An oven shelf needs the cross wires on which trays and glassware stand. There are 17 to a shelf at 25 mm pitch and two shelves to an oven, so 68,000 a year.

Each wire lies across the shelf's two side rods. These are 6 mm thick, with centres 539 mm apart and outsides 545 mm apart. It also crosses two 6 mm ties, 135 mm either side of the middle; don't count on them for strength. It is joined wherever it crosses.

The shelf carries 15 kg spread over all wires, in damp air at up to 250 °C. The shelf slides between walls 550 mm apart, and no wire end may scrape them or catch a sleeve.

Each wire takes 147 / 17 = 8.7 N. Spread over 539 mm, that bends a 4 mm wire to about 93 MPa, with a sag of some 7 mm if the ties gave no help. A 3 mm wire would reach 220 MPa and sag 22 mm, so I stay at 4 mm.

Hard-drawn stainless steel 304 stands the heat and damp without a coating that could flake onto samples. It also resistance welds well to rods of the same steel, and round wire touches a round rod at one point, which is what that weld needs.

The length is 543 mm. Each end passes the side rod's centre by 2 mm, so the weld has metal on both sides, and stops 1 mm short of the rod's outside. The wire is straight and simply cut to length.

The part in CadQuery (millimetres):

```python
"""Shelf wire."""

import cadquery as cq

SHELF_W = 545
WIRE_D = 4

d = WIRE_D
length = SHELF_W - 2

result = cq.Workplane("XZ").circle(d / 2).extrude(length / 2, both=True)
```
